This is the white front cover of a serving robot, from the sensor slot at its waist up to its neck, and chairs and passers-by knock it daily. From the floor under the robot's middle, with x across and y rearward, it may reach 250 mm to each side and y −285; an inner liner offers screws at y −210, at x ±138, ±126, ±104 and ±88 and heights 420, 610, 830 and 990, and a steel deck ends at x ±205 between y −114 and 114, 198 to 204 mm up, and narrows beyond. A display box, 360 × 653 × 28 mm, leans back 3° against the front with its back's middle at y −249.5, height 763; its four feet, up to 22 mm across, go through at x ±50, heights 560 and 1,010, and its cables at height 600. Two 28 mm speakers sit at x ±52, height 1,111, and a rear shell meets this one at y 0. On each flank lies an oval light ring, 166 mm long and 152 mm high, round y 0, height 165. The tub of the bay behind borders the shell from y 0, height 261, up to y −215, height 363, and the neck's hood from y −218, height 1,030, up to y −262, height 1,138; 2,000 a year.

So many neighbours ask for bosses, seats and openings that a moulding pays: one shot in ABS, 3 mm thick, gives them all. Everything is drawn along the robot's length. The flanks taper that way, and the eight screw bosses and the two speaker seats lie the same way.

The display box lies in a flat pocket that leans back with it. Holes of 24 mm let its feet through to the frame, so the shell does not carry the display. The cable hole is 20 mm. Speaker grilles are fields of 1.8 mm holes. The shell's top edge alone would cut away about the top third of each speaker seat, above height 1,117, and leave a gap of up to 6 mm through which sound would leak back into the shell. So each seat's rim stands out behind that edge, up to the speaker. There it is 1.3 mm thick, not 2 mm, which keeps it within the speaker's outline and clear of the hood.

Low down, two wings run back along the flanks to the rear shell. Each has a rib that stops 0.5 mm from the deck's edge at its rear end and, because of its draft, 0.2 mm from it at y −114, so a knock lands on steel. A tongue, 8 mm long, reaches behind the rear shell's wall and keeps the seam flush. A 12 mm bevel runs along the edge beside the liner, and thins the wall there to about 1.8 mm.

CAD program (build123d, mm):

```python
"""Front shell."""

import math
from functools import cache
from itertools import accumulate
from build123d import *

def both(points):
    """The points and their mirror images across x = 0."""
    return [(side * p[0], *p[1:]) for p in points for side in (1, -1)]


WALL = 3
RIB_TIP = 1.3
SEAM = 0.4
DRAFT = 1
SHUT_OFF = 3  # degrees, of a gap's sides where the mould's halves slide shut on each other
CORNER_R = WALL / 2
EDGE_SLOPE = 0.01  # of the level seams, for draft
BOSS_D, PILOT_D = 6.6, 2.3  # for thread-forming screws ST2.9
WELL_FLOOR = 2.5
FAR = 600
FRONT_ROWS = [(186, 243, 0, -278, 2.2), (300, 243, 0, -279, 2.2), (450, 240, 0, -277, 2.2), (700, 225, 0, -268, 2.2), (1140, 193, 0, -252, 2.2)]
REAR_ROWS = [(186, 243, 0, 261, 2.45), (290, 243, 0, 261, 2.45), (366, 238, 0, 260, 2.45), (487, 213, 0, 258, 2.45), (568, 200, 0, 256, 2.45), (670, 182, 0, 254, 2.45)]
BULGE_AT, BULGE_IN, BULGE_OUT = 57, 17, 24  # degrees; only for bodies with a bulge, which this one has not
FRONT_SEAM_Y, REAR_SEAM_Y, FRONT_FACE_Y, REAR_FACE_Y, TUB_TOP = -218, 224, -205, 216, 363
TUB_ROWS = [(-215, TUB_TOP, -203, TUB_TOP), (-205, 321, -195, 324), (-185, 290, -179, 297), (-150, 270, -148, 284), (-110, 264, -110, 283), (0, 261, 0, 283),
            (110, 264, 110, 283), (153, 270, 152, 283), (188, 286, 183, 296), (214, 323, 204, 326), (222, TUB_TOP, 213, TUB_TOP)]
COLLAR_EDGE = [(-218, 1030), (-221, 1063), (-226, 1096), (-237, 1120), (-250, 1133), (-262, 1138)]
CAP_EDGE = [(REAR_SEAM_Y, 560), (229, 595), (241, 629), (255, 660), (262, 668)]
BEVEL_W, BEVEL_DEEP, BEVEL_FADE, FRONT_BEVEL_TOP, REAR_BEVEL_TOP = 12, 1.2, 100, 1000, 540  # a bevel runs along the edge beside tub and liner, and fades out toward its top
WING_RIB, WING_GAP = (80, 175), 0.5  # from and to which y a rib locates each shell on the deck's edge
SEAM_TONGUE_ZS, SEAM_TONGUE_X, SEAM_TONGUE_L = (247, 254), 234, 8  # each shell reaches behind the other
WAIST_Z = 165
LIP_R = 24
SLOT_END = 84
RING_A = 83
RING_B = 76
CHEST_W, CHEST_H, CHEST_T, CHEST_END, CHEST_N, CHEST_LEAN = 360, 653, 28, 110, 3.6, 3
CHEST_Y = -277.5
CHEST_Z = 764.5
GRILLE_X, GRILLE_Z, GRILLE_PITCH, GRILLE_HOLE = 52, 1111, 4, 1.8
DECK_Z = 198
DECK_T = 6
UPRIGHT_X = 50
CHEST_BOLTS = (560, 1010)
FRONT_LINER_SCREWS = [(138, 420), (126, 610), (104, 830), (88, 990)]
DEEP_SCREWS = [(58, 378), (58, 630)]
DEEP_WELL = 14
TUB_PAD_Y = 215.5
CABLE_HOLE, CHEST_CABLE_Z = 20, 600
DECK_HALF = 205
SPEAKER_D = 28
SPEAKER_Y = -235
X = Vector(1, 0, 0)
Y = Vector(0, 1, 0)
CHEST_PLACE = Location((0, CHEST_Y, CHEST_Z), (90 - CHEST_LEAN, 0, 0))


def blend(rows, at):
    """The row whose first number is at, on curves through the rows that never overshoot them."""
    rates = [[(v - u) / (b[0] - a[0]) for u, v in zip(a, b)] for a, b in zip(rows, rows[1:])]
    slopes = [rates[0], *([2 * p * q / (p + q) if p * q > 0 else 0 for p, q in zip(a, b)] for a, b in zip(rates, rates[1:])), rates[-1]]
    k = max([0] + [i for i in range(len(rates)) if rows[i][0] <= at])
    h = rows[k + 1][0] - rows[k][0]
    t = (at - rows[k][0]) / h
    return [(1 + 2 * t) * (1 - t) ** 2 * a + t * (1 - t) ** 2 * h * p + t * t * (3 - 2 * t) * b + t * t * (t - 1) * h * q
            for a, b, p, q in zip(rows[k], rows[k + 1], slopes[k], slopes[k + 1])]


def even(rows, count):
    """So many rows at even steps along the curve through the given ones."""
    run = [0, *accumulate(math.dist(a[:4], b[:4]) for a, b in zip(rows, rows[1:]))]
    table = [(s, *row) for s, row in zip(run, rows)]
    return [blend(table, run[-1] * k / (count - 1))[1:] for k in range(count)]


def half_width(rows, z, y):
    """How far the body of these rows reaches sideways at y and z."""
    _, w, _, tip, n = blend(rows, z)[:5]
    return w * (1 - abs(y / tip) ** n) ** (1 / n) - math.tan(math.radians(DRAFT)) * abs(y) * (1 - abs(y / tip) ** n) ** (1 / n)


def arch(w, h, n, lean=0, bulge=None):
    """Half a squarish oval from (w, 0) over (0, h) to (-w, 0); its sides lean in by lean degrees."""
    spans, slope, points = 24 if bulge is None else 64, math.tan(math.radians(lean)), []
    for k in range(spans + 1):
        c, s = math.cos(k * math.pi / spans), abs(math.sin(k * math.pi / spans))
        r = (abs(c) ** n + s ** n) ** (-1 / n)
        point = Vector((w - slope * abs(h) * r * s) * r * c, h * r * s)
        if bulge:
            off = math.degrees(math.atan2(abs(point.Y), abs(point.X))) - BULGE_AT
            point += point.normalized() * bulge * max(0, 1 - abs(off / (BULGE_IN if off > 0 else BULGE_OUT)) ** 2.5) ** 2
        points.append(point)
    for k in range(spans // 2, 4, -1) if bulge else ():  # no hollow beside the bulge, which would hold it in the mould
        x = max(points[k - 1].X, points[k].X + 1.6 * slope * abs(points[k].Y - points[k - 1].Y))
        points[k - 1].X, points[-k].X = x, -x
    ways = [Vector(-slope * abs(h), way * h) * (math.pi / spans) for way in (1, -1)]
    return Edge.make_spline(points, ways, parameters=list(range(spans + 1)), scale=False)


def bow(w, h, n, bulge=None):
    """An arch with draft, closed by its chord."""
    return Wire([arch(w, h, n, DRAFT, bulge), Edge.make_line((-w, 0), (w, 0))])


def oval(w, h, n, straight=0, at=(0, 0, 0)):
    """A squarish oval of half sizes w and h, with straight sides of that half length."""
    ends = [Pos(0, way * straight) * arch(w, way * (h - straight), n) for way in (1, -1)]
    sides = [Edge.make_line((x, -straight), (x, straight)) for x in (-w, w) if straight]
    return Pos(*at) * Wire(ends + sides)


def hull(rows, wall=0, count=14, ends=(-1, 1), ruled=False):
    """Half a body through level sections; with wall, the room inside it. ends shift the room's bottom and top."""
    rows = [list(row) for row in rows] if ruled else even(rows, count)
    sections = []
    for k, (z, w, mid, tip, n, *bulge) in enumerate(rows):
        low, high, way = rows[max(k - 1, 0)], rows[min(k + 1, len(rows) - 1)], math.copysign(1, tip - mid)
        if wall:
            w -= wall * math.hypot(1, min(abs(high[1] - low[1]) / (high[0] - low[0]), 4))
            tip -= way * wall * math.hypot(1, min(abs(high[3] - low[3]) / (high[0] - low[0]), 4))
            mid -= way
            z += ends[0] * (k == 0) + ends[1] * (k == len(rows) - 1)
        sections.append(Pos(0, mid, z) * bow(w, tip - mid, n, *bulge))
    return Solid.make_loft(sections, ruled)


def slab(w, h, n, z0, z1, draft=DRAFT, straight=0, at=(0, 0)):
    """An oval block that narrows from z0 to z1 by the draft."""
    less = abs(z1 - z0) * math.tan(math.radians(draft))
    return Solid.make_loft([oval(w, h, n, straight, (*at, z0)), oval(w - less, h - less, n, straight, (*at, z1))], True)


def across(*runs, half=FAR):
    """A side outline drawn right across the robot: each run of (y, z) is a line or a curve, and lines join the runs."""
    runs = [[Vector(-half, y, z) for y, z in run] for run in runs]
    edges = []
    for run, following in zip(runs, runs[1:] + runs[:1]):
        if len(run) > 1:
            edges.append(Edge.make_spline(run) if len(run) > 2 else Edge.make_line(*run))
        if (run[-1] - following[0]).length > 1e-6:
            edges.append(Edge.make_line(run[-1], following[0]))
    return Solid.extrude(Face(Wire(edges)), X * 2 * half)


def peg(at, way, d, length, draft=0):
    """A round rod from a point along a way, which widens by the draft."""
    plane, more = Plane(Vector(at), z_dir=way), length * math.tan(math.radians(draft))
    return Solid.make_cone(d / 2, d / 2 + more, length, plane) if draft else Solid.make_cylinder(d / 2, length, plane)


def boss(at, way, length=60):
    """A cored screw boss from its face to the wall that it stands on."""
    return peg(at, way, BOSS_D, length, DRAFT / 2).cut(peg(Vector(at) - way, way, PILOT_D, length + 2, -DRAFT / 2))


def creases(shape, hollow=True):
    """The edges at which two faces meet at an angle: those in hollows, or those that stand out."""
    normals = {}
    for face in shape.faces():
        for edge in face.edges():
            normals.setdefault(edge, []).append(face.normal_at(edge @ 0.5))
    return ShapeList(edge for edge, (a, *b) in normals.items() if b and a.get_angle(b[0]) > 30 and (a.cross(b[0]).dot(edge % 0.5) < 0) == hollow)


def one(shape):
    """The largest solid of a boolean's result."""
    return max(Compound(shape).solids() if isinstance(shape, list) else shape.solids(), key=lambda solid: solid.volume)


def bay_edge(side):
    """The white shell's edge from the middle of the bay's side up to the top of the tub."""
    points = [row[:2] for row in even(TUB_ROWS, 41)]
    return [p for p in points[::side] if p[0] * side > 8]


def bevel_depth(z, side):
    return BEVEL_DEEP * min(1, ((FRONT_BEVEL_TOP if side < 0 else REAR_BEVEL_TOP) - z) / BEVEL_FADE)


def flank_slope(rows, z, y):
    """How much longer a way across the shell's wall is along x than square to it."""
    return math.hypot(1, half_width(rows, z, y + 0.5) - half_width(rows, z, y - 0.5))


def bevels(side):
    """What the bevel takes off a white shell's two flanks."""
    rows, seam, top = (FRONT_ROWS, FRONT_SEAM_Y, FRONT_BEVEL_TOP) if side < 0 else (REAR_ROWS, REAR_SEAM_Y, REAR_BEVEL_TOP)
    path = [Vector(0, *spot) for spot in even([(-side * 6, TUB_ROWS[5][1]), *bay_edge(side), (seam, TUB_TOP + 60), (seam, top + BEVEL_FADE / 3)], 48 if side < 0 else 26)]
    sections = []
    for before, spot, after in zip(path[:1] + path, path, path[1:] + path[-1:]):
        slope = flank_slope(rows, spot.Z, spot.Y)
        inward = (after - before).normalized().cross(X * side) * BEVEL_W / slope
        edge, ridge = (point + X * half_width(rows, point.Z, point.Y) for point in (spot, spot + inward))
        edge, ridge = edge - X * slope * bevel_depth(spot.Z, side), ridge + X * slope * (BEVEL_DEEP - bevel_depth(spot.Z, side))
        ends = [edge + (ridge - edge) * share for share in (-0.3, 1.4)]
        sections.append(Wire.make_polygon([*ends, *[end + X * 10 * slope for end in ends[::-1]]]))
    cut = Solid.make_loft(sections)
    return [cut, cut.mirror(Plane.YZ)]


def ring_cut(grow=SEAM):
    """The room that the light rings take in the wings."""
    return Solid.extrude(Face(Wire.make_ellipse(RING_A + grow, RING_B + grow, Plane((-FAR, 0, WAIST_Z), Y, X))), X * 2 * FAR)


def lip(y):
    """How far the seams of the lidar slot lie from its middle."""
    return LIP_R - EDGE_SLOPE * (abs(y) - SLOT_END)


def shell_outline(side):
    """All that a white shell may fill, seen from the side."""
    start, seam = side * SEAM / 2, FRONT_SEAM_Y if side < 0 else REAR_SEAM_Y
    low = [(y, WAIST_Z + lip(y) + SEAM) for y in (side * FAR, start)]
    bay = [(y + y / abs(seam) * SEAM / 2, z - SEAM / 2) for y, z in [(start, TUB_ROWS[5][1]), *bay_edge(side)]]
    rise = [bay[-1], ((bay[-1][0] + 3 * seam) / 4, TUB_TOP + 25), (seam, TUB_TOP + 60)]
    top = COLLAR_EDGE if side < 0 else CAP_EDGE
    outline = across(low, bay, rise, top, [(low[0][0], top[-1][1] + FAR * math.tan(math.radians(SHUT_OFF)))])
    return one(outline.moved(Pos(0, side * SEAM / 2, 0)).cut(ring_cut()))


def chest_pocket(grow=0):
    """The flat in the shell's front in which the display box lies."""
    w, h = CHEST_W / 2 - 1.5 + grow, CHEST_H / 2 - 1.5 + grow
    with BuildPart() as pocket:
        add(slab(w, h, CHEST_N, -CHEST_T - SEAM - grow, 0, -4 * CHEST_LEAN, CHEST_H / 2 - CHEST_END))
        fillet(pocket.faces().sort_by(Axis.Z)[0].edges(), CORNER_R + grow)
    return CHEST_PLACE * pocket.part


@cache
def front_body(wall=0):
    return one(hull(FRONT_ROWS, wall).cut(chest_pocket(wall), *([] if wall else bevels(-1))))


def liner_seat(x, z, side):
    """Where the head of a screw bears in a liner."""
    depth = DEEP_WELL if (abs(x), z) in DEEP_SCREWS else WELL_FLOOR
    return Vector(x, (FRONT_FACE_Y if side < 0 else REAR_FACE_Y) + side * depth, z)


def boss_faces(side, screws):
    """Where a shell's bosses meet the liner or the tub."""
    return [Vector(x, TUB_PAD_Y, z) if z < TUB_TOP else liner_seat(x, z, side) + Y * side * WELL_FLOOR for x, z in both(screws)]


def with_bosses(outline, side, screws):
    """A shell's outline, and the room of the bosses that stand out of it."""
    return one(outline.fuse(*[peg(face - Y * side, Y * side, BOSS_D + 2, 23) for face in boss_faces(side, screws)]))


def wing_ribs(side):
    """The ribs that meet the deck's edge when a shell's side is knocked."""
    sections = []
    for y in WING_RIB:
        more = (y - WING_RIB[0]) * math.tan(math.radians(DRAFT / 2))
        sections.append(Wire.make_rect(60 + 2 * more, RIB_TIP + 2 * more, Plane((DECK_HALF + WING_GAP + 30, side * y, DECK_Z + DECK_T / 2), X, Y)))
    rib = Solid.make_loft(sections, True)
    return [rib, rib.mirror(Plane.YZ)]


def seam_ribs(side, tip, root, outer, thick):
    """A level rib on each wing, with draft from y = tip to y = root."""
    sections = []
    for y in (tip, root):
        more = (y - tip) * math.tan(math.radians(DRAFT / 2))
        inner = SEAM_TONGUE_X - (thick - RIB_TIP)
        sections.append(Wire.make_rect(outer - inner + 2 * more, thick + 2 * more, Plane(((outer + inner) / 2, side * y, SEAM_TONGUE_ZS[side > 0]), X, Y)))
    rib = Solid.make_loft(sections, True)
    return [rib, rib.mirror(Plane.YZ)]


def tongue_roots(side):
    return seam_ribs(side, -2, 75, 260, RIB_TIP + 0.4)


def seam_tongues(side):
    """The tongues that lie behind the other shell's wall, and keep the side seams flush."""
    return seam_ribs(side, -SEAM_TONGUE_L, 2, FRONT_ROWS[0][1] - WALL - SEAM, RIB_TIP)


def front_shell_room():
    with BuildPart() as room:
        add(front_body(WALL))
        fillet(creases(room.part, False).filter_by_position(Axis.Z, TUB_TOP, GRILLE_Z).filter_by_position(Axis.X, -1, 1), CORNER_R)
        add(wing_ribs(-1) + tongue_roots(-1), mode=Mode.SUBTRACT)
        add([boss(face, -Y) for face in boss_faces(-1, FRONT_LINER_SCREWS)], mode=Mode.SUBTRACT)
        for x in (GRILLE_X, -GRILLE_X):  # speaker seats
            seat = Vector(x, SPEAKER_Y, GRILLE_Z)
            add(peg(seat, -Y, SPEAKER_D + 1, 20, DRAFT).cut(peg(seat + Y, -Y, SPEAKER_D - 3, 22)), mode=Mode.SUBTRACT)
    return room.part


def front_shell_holes():
    with BuildPart() as holes:
        with BuildSketch(Plane.XZ.offset(-SPEAKER_Y - 1)):  # speaker grilles
            with Locations((GRILLE_X, GRILLE_Z), (-GRILLE_X, GRILLE_Z)):
                with Locations(*grille_holes()):
                    Circle(GRILLE_HOLE / 2)
        extrude(amount=30)
        with BuildSketch(Plane.XZ.offset(-FRONT_SEAM_Y + 4)):  # for the display box's feet
            with Locations(*both([(UPRIGHT_X, z) for z in CHEST_BOLTS])):
                Circle(12)
        extrude(amount=60)
    return holes.part


def speaker_rims():
    """The room of the speaker seats' rims where they stand out of the shell's top edge: within the speakers' outline, and so clear of the hood."""
    return [peg((x, SPEAKER_Y + 1, GRILLE_Z), -Y, SPEAKER_D - 3 + 2 * RIB_TIP, 20, DRAFT / 2) for x in (GRILLE_X, -GRILLE_X)]


def front_shell_moulding():
    with BuildPart() as shell:
        add(front_body())
        add(front_shell_room(), mode=Mode.SUBTRACT)
        add(one(with_bosses(shell_outline(-1), -1, FRONT_LINER_SCREWS).fuse(*speaker_rims())), mode=Mode.INTERSECT)
        add(seam_tongues(-1))
        add(front_shell_holes(), mode=Mode.SUBTRACT)
    return shell.part


def grille_holes():
    spots = [((i + j % 2 / 2) * GRILLE_PITCH, j * GRILLE_PITCH * math.sqrt(3) / 2) for i in range(-6, 7) for j in range(-3, 4)]
    return [(x, z) for x, z in spots if math.hypot(x, z) < 11 or 16.5 < math.hypot(x, z) and math.hypot(x / 21, z / 11) < 1]


with BuildPart() as shell:
    add(front_shell_moulding())
    add(peg((0, FRONT_SEAM_Y, CHEST_CABLE_Z), -Y, CABLE_HOLE, 80), mode=Mode.SUBTRACT)

result = shell.part
```
